This back part carries everything else in an 8.4 kg wall air conditioner, in cold damp air; 200,000 are needed a year. In mm from the middle of the unit's underside at the wall (x right, y forward, z up), it hangs on upturned tabs bearing at z 252 (56 wide, x −280, −40, 200) and z 123 (20 wide, x −364, 281) of a plate 3.8 deep, and holds a 96 mm cross-flow wheel, x −330 to 240, on the axis y 100, z 130, with a 20 mm rubber bearing at x −343 and a motor in 40 mm rubber seats at x 281 ± 25. Screws hold the coil (x −374 and 278, y 20, z 212 and 246) and the drain pan (y 84; x −358, z 68; x 358, z 26 and 52), which continues the air guide below z 72 with pipes behind it and collects the rear coil's water at x −357, y 159. Screws also hold the motor's cover (x 281, y 100, z 81 and 179), the control box (x 352, y 21, z 104 and 258) and, from below, the under cover (x −358 and 326, y 12, z 6). The coil's end plates stand on ledges at z 111, x −340 and 244, and the left one keeps the bearing in. The front frame catches on the top edge in four places (30 wide, x ±120 and ±300), and a 21 mm drain hose leaves through the back at x 360, z 73.

One HIPS moulding with 2.5 mm main walls does all this, because separate brackets would add up their errors in the gap round the wheel. The air guide comes within 4.0 mm of the wheel. The end walls have slots open to the front, 20 mm for the bearing and 12 for the shaft, so the finished wheel drops straight in.

The back stands 4 mm off the wall and clears the plate by 0.2. Its windows are 3 mm wider than the tabs. The guide is left out below z 72 and the back is open up to the gutter, which makes the recess for the pipes.

The rear gutter falls 1:95 to the left, and a chute sloping 4° takes the water forward to the pan. Long screw posts are 11 mm across and cored from behind to avoid sink marks. Walls have 0.6° of draft along the main pull, front to back, and slides form what lies across it.

The part in CadQuery (millimetres):

```python
"""Chassis. The wall is y = 0 and y runs back into it, so what the brief puts at y 100 is at -100 here."""

import math
import cadquery as cq

WALL, DRAFT = 2.5, 0.6
LEAN = math.tan(math.radians(DRAFT))
FALL = 1 / 95  # of gutter and drain pan
PILOT, SMALL_PILOT = 2.8, 2.3  # for ST3.5 and ST2.9 screws
TOP = 280
FRAME_WALL = 3  # of the front frame, which reaches over the chassis's top edge
LIP = -104
KNOCKOUT_Z = (13, 60)
TOP_HOOKS = (-300, -120, 120, 300)
CAP_PAD = 6.3
CAP_SCREWS = [(-358, -12), (326, -12)]
BACK, TRAY_HALF, TRAY_Z, TRAY_DEEP = -4, 386.5, (9.5, TOP - FRAME_WALL - 0.4), 26
DUCT = (-343, 247)  # the two end walls
DUCT_X, DUCT_FRONT, RIB_TIP, LEDGE_Z = sum(DUCT) / 2, -116, 1.8, 111
SCROLL = [(-68, 171), (-37, 147, 60), (-37, 77.5, 85), (LIP, 10.5)]
GUIDE_JOINT = 72
GUTTER_Y, GUTTER_Z, GUTTER_TOP, GUTTER_SLOPE = -48.6, 157.5, 178.4, 4
CHUTE_X, CHUTE_END = (-364, -350), -159
HOOK_STEP = 7
HOOKS = [(x, 245, 56) for x in (-280, -40, 200)] + [(x, 116, 20) for x in (-364, 281)]  # x, z, width: the upper ones carry, the lower ones keep the foot on the wall
FAN = (-100, 130)
SHAFT_D = 8
MOUNT_SEAT = 20
MOTOR_X = 281
CRADLE = 25
CRADLE_D = 40
MOTOR_EARS = 49
FINS = 390
FIN_PITCH = 1.5
FIN_T = 0.15
PACK = (FINS - 1) * FIN_PITCH + FIN_T
END_REAR = -20
END_SCREW = 34
END_SCREW_Z = (212, 246)
PACK_X = (DUCT_X - PACK / 2, DUCT_X + PACK / 2)
RISER_X = 320
GAS_Z = 34
CHEEK_X, EAR_Y, EAR_FOOT, PAN_SCREWS = 347, -84, 18, [(-358, 68), (358, 26), (358, 52)]
SPIGOT = (360, 81.2)
BOX_EARS = [(352, 104), (352, 258)]
BOX_EAR_Y = -21.3
X, Y, Z = cq.Vector(1, 0, 0), cq.Vector(0, 1, 0), cq.Vector(0, 0, 1)


def outline(points, x):
    """The face of a section at x; a point's third value rounds its corner."""
    wire = cq.Wire.makePolygon([cq.Vector(x, *p[:2]) for p in points], close=True)
    face = cq.Face.makeFromWires(wire)
    for p in points:
        if len(p) == 3:
            corner = cq.Vector(x, *p[:2])
            nearest = min(face.Vertices(), key=lambda v: (v.Center() - corner).Length)
            face = face.fillet2D(p[2], [nearest])
    return face


def inset(points, d):
    """The section d to the right of an open one."""
    ways = [(cq.Vector(*b[:2]) - cq.Vector(*a[:2])).normalized() for a, b in zip(points, points[1:])]
    out = []
    for p, u, v in zip(points, ways[:1] + ways, ways + ways[-1:]):
        q = cq.Vector(*p[:2]) + (u + v).cross(Z) * (d / (1 + u.dot(v)))
        out.append((q.x, q.y, *(r + d * math.copysign(1, u.cross(v).z) for r in p[2:])))
    return out


def band(points, d0, d1):
    return inset(points, d0) + inset(points, d1)[::-1]


def across(points, x0=-400, x1=400):
    """A section drawn out along the unit."""
    return cq.Workplane(obj=cq.Solid.extrudeLinear(outline(points, x0), X * (x1 - x0)))


def block(xs, ys, zs):
    sizes = [abs(b - a) for a, b in (xs, ys, zs)]
    return cq.Workplane("XY", origin=(min(xs), min(ys), min(zs))).box(*sizes, centered=False)


def drafted(xs, ys, zs, axis, grow=1):
    """A block that has its sizes at the first of its two values along the axis (y or z), and widens (grow 1) or narrows (-1) by the draft toward the second."""
    (start, end), other = (ys, zs) if axis == "y" else (zs, ys)
    height, wide, deep = abs(end - start), abs(xs[1] - xs[0]), abs(other[1] - other[0])
    more = grow * LEAN * height
    if end < start:  # the wedge starts at its low end
        wide, deep, more = wide + 2 * more, deep + 2 * more, -more
    middle = (sum(xs) / 2, sum(ys) / 2, sum(zs) / 2)
    return cq.Workplane("XY" if axis == "y" else "XZ", origin=middle).wedge(
        wide, height, deep, -more, -more, wide + more, deep + more
    )


def about(middle, size):
    return middle - size / 2, middle + size / 2


def rib(points, x, axis, tip, root, t=RIB_TIP):
    """A wall across the unit at x, t thick at its tip and drafted toward its root."""
    wide = (-400, 400)
    ys, zs = ((tip, root), wide) if axis == "y" else (wide, (tip, root))
    return across(points, x - 5, x + 5).intersect(drafted(about(x, t), ys, zs, axis))


def cone(start, way, length, d):
    return cq.Workplane(obj=cq.Solid.makeCone(d / 2, d / 2 + LEAN * length, length, cq.Vector(*start), way))


def rod(start, way, length, d):
    return cq.Workplane(obj=cq.Solid.makeCylinder(d / 2, length, cq.Vector(*start), way))


def boss(body, top, height, d=8, deep=12):
    """Adds a screw boss from its top toward its root."""
    return body.union(cone(top, Y, height, d)).cut(rod(top, Y, deep, PILOT))


def post(body, top, height):
    """Adds a tall boss, cored out from behind."""
    x, y, z = top
    return boss(body, top, height, d=11).cut(cone((x, y + 9, z), Y, height, 7.4))


def scroll_front(d):
    """All that lies in front of the rear air guide, from d inside its wall."""
    return inset(SCROLL, -d) + [(LIP - 40, 0), (LIP - 40, SCROLL[0][1])]


def gutter_section(lift, t, y):
    """The gutter's floor at its low end, from the back wall to y."""
    rise = math.tan(math.radians(GUTTER_SLOPE))
    return band([(BACK - 1, GUTTER_Z + (BACK - 1 - GUTTER_Y) * rise), (y, GUTTER_Z + (y - GUTTER_Y) * rise)], lift, lift - t)


def hook_windows():
    """For the wall plate's hooks."""
    return [block(about(x, w + 3), (0, BACK - 4), (z - 15, z + HOOK_STEP)) for x, z, w in HOOKS]


def behind_scroll():
    """The room between air guide and wall, up to the gutter's floor."""
    floor = gutter_section(-WALL / 2, 1, GUTTER_Y)
    section = [(10, floor[0][1] + 1), floor[1], (GUTTER_Y, FAN[1]), (LIP, FAN[1]), (LIP, TOP), (10, TOP)]
    above = cq.Solid.extrudeLinear(outline(section, CHUTE_X[0] - 20), cq.Vector(700, 0, 700 * FALL))
    return across(inset(SCROLL, -WALL) + [(SCROLL[-1][0], -50), (50, -50), (50, SCROLL[0][1])]).cut(above)


def pipe_recess():
    return behind_scroll().intersect(drafted((DUCT[0] - 0.4, DUCT[1] + 0.4), (0, -120), (-60, TOP), "y", -1))


def chute_window():
    return block((CHUTE_X[0] - 0.5, DUCT[0] - 2.4), (0, BACK - 4), (144, GUTTER_Z + 1.5))


def ear(z):
    """Half the thickness of the drain pan's drafted ears, under a screw's head."""
    return 1.1 + LEAN * (z + 4 - EAR_FOOT)


(low, high), (fan_y, fan_z), floor = TRAY_Z, FAN, BACK - WALL

chassis = (
    drafted((-TRAY_HALF, TRAY_HALF), (BACK, BACK - TRAY_DEEP), (low, 300), "y", -1)
    .intersect(across([(0, 0), (0, high), (floor, high), (floor - 4, 262), (-40, 250), (-40, 0)]))
    .cut(drafted(about(0, 2 * (TRAY_HALF - 2.8)), (floor, -40), (low + 2.8, 300), "y"))
    .union(across([(floor + 1, high), (floor, high), (floor - 1.3, GUTTER_Z), (floor + 1, GUTTER_Z)], CHUTE_X[0] - 3, DUCT[1] + 6))
)
for x in TOP_HOOKS:
    hook = [(BACK, high - 1), (BACK, high + 1.2), (BACK - 0.5, high + 1.2), (floor, high), (floor, high - 1)]
    chassis = chassis.union(across(hook, *about(x, 30)))
for opening in [rod((SPIGOT[0] - 1, 0, 73), -Y, -floor, 26), *hook_windows(), chute_window()]:
    chassis = chassis.cut(opening)
chassis = chassis.cut(drafted((-400, -380), (floor, -40), KNOCKOUT_Z, "y"))  # for piping to the left
chassis = chassis.cut(drafted((366, 395), (0, -40), (0, low + 3), "y"))  # the cord passes under this corner
chassis = chassis.union(across(band(SCROLL, 0, -WALL), *DUCT))

for x, slot in zip(DUCT, (MOUNT_SEAT, SHAFT_D + 4)):  # end walls
    front = inset(SCROLL, -WALL) + [(DUCT_FRONT, 24), (DUCT_FRONT, SCROLL[0][1] - 3)]
    rear = [(BACK, low), (LIP, low + 1.2), (LIP, TOP), (BACK, TOP)]
    ledge = drafted((x, x - math.copysign(4.6, x)), (DUCT_FRONT, 0), (LEDGE_Z - 2.2, LEDGE_Z - 0.15), "y")  # carries the coil's end plate
    chassis = (
        chassis.union(rib(front, x, "y", DUCT_FRONT, 0))
        .union(rib(rear, x, "y", DUCT_FRONT, 0).intersect(behind_scroll()))
        .cut(rod((x - 3, *FAN), X, 6, slot))
        .cut(drafted(about(x, 6), (fan_y, -130), about(fan_z, slot), "y"))
        .union(ledge.intersect(across(scroll_front(1))))
    )
chassis = chassis.cut(pipe_recess())
chassis = chassis.union(drafted((DUCT[0] - 2.4, DUCT[0] - 1.5), (BACK, GUTTER_Y), (143, GUTTER_Z - 1), "y"))
for xs, foot in (((DUCT[0] - 3, RISER_X - 6), 0), ((DUCT[1], CHEEK_X), GAS_Z - 12)):  # the pipes' soft ends can be swung back through here, into a 65 mm hole in the house wall
    chassis = chassis.cut(block(xs, (0, -130), (foot, GUIDE_JOINT + 0.2)))

length = DUCT[1] + 1 - CHUTE_X[0]  # rear gutter, and its chute to the drain pan
gutter = outline(gutter_section(0, WALL, GUTTER_Y + 1), CHUTE_X[0])
chassis = chassis.union(cq.Solid.extrudeLinear(gutter, cq.Vector(1, 0, FALL).normalized() * length))
for x, foot in ((CHUTE_X[1] - 1, 156), (DUCT[0], 153.5)):
    front = [(GUTTER_Y - 1.2, 156), (GUTTER_Y - 0.9, GUTTER_TOP), (GUTTER_Y + 1.1, GUTTER_TOP), (GUTTER_Y + 1.4, foot)]
    chassis = chassis.union(across(front, x, DUCT[1] + 1))
end = [(BACK - 1, GUTTER_Z + 8.5), (BACK - 1, GUTTER_TOP), (GUTTER_Y, GUTTER_TOP), (GUTTER_Y, GUTTER_Z + 5.5)]
chassis = chassis.union(rib(end, DUCT[1], "z", GUTTER_TOP, 150))
chassis = chassis.union(
    across(gutter_section(0, WALL, CHUTE_END), *CHUTE_X).intersect(drafted(CHUTE_X, (0, -200), (140, 180), "z", -1))
)
for x, start in zip((CHUTE_X[0] + 1, CHUTE_X[1] - 1), (0, GUTTER_Y)):
    side = rib(gutter_section(9, 9 + WALL, CHUTE_END), x, "z", 170, 140)
    chassis = chassis.union(side.intersect(block((-400, 400), (start, -200), (0, TOP))))

for s in (-1, 1):  # motor cradle
    web = [(floor + 1, fan_z - 32), (fan_y, fan_z - 27), (fan_y, fan_z + 27), (floor + 1, fan_z + 32)]
    chassis = chassis.union(rib(web, MOTOR_X + s * CRADLE, "y", fan_y, 0))
    chassis = post(chassis, (MOTOR_X, fan_y, fan_z + s * MOTOR_EARS), BACK - fan_y)
chassis = chassis.cut(rod((MOTOR_X - 30, *FAN), X, 60, CRADLE_D))

(left, left_z), (right, z0), (_, z1) = PAN_SCREWS  # the drain pan's posts and their webs
web = [(floor + 1, left_z), (EAR_Y + 3, left_z), (EAR_Y + 3, left_z + 5), (floor + 1, left_z + 28)]
chassis = chassis.union(rib(web, left, "y", EAR_Y, 0))
chassis = chassis.union(drafted(about(right, RIB_TIP), (EAR_Y + 3, floor + 1), (z0, z1), "y"))
for x, z in PAN_SCREWS:
    chassis = chassis.union(drafted((x, math.copysign(TRAY_HALF - 2, x)), (-28, floor + 1), about(z, RIB_TIP), "y"))
    chassis = post(chassis, (x, EAR_Y + ear(z), z), BACK - EAR_Y - ear(z))

for x in (PACK_X[0] - END_SCREW, PACK_X[1] + END_SCREW):
    for z in END_SCREW_Z:
        chassis = boss(chassis, (x, END_REAR, z), BACK - END_REAR, deep=14)
for x, z in BOX_EARS:
    chassis = boss(chassis, (x, BOX_EAR_Y, z), BACK - BOX_EAR_Y, deep=14)
for x, y in CAP_SCREWS:
    chassis = (
        chassis.union(cone((x, y, CAP_PAD + 0.15), Z, 12, 7))
        .union(drafted(about(x, 7), (y, floor + 1), (low + 1, CAP_PAD + 12.1), "y", 0))
        .cut(rod((x, y, 0), Z, CAP_PAD + 10, SMALL_PILOT))
    )

result = chassis
```
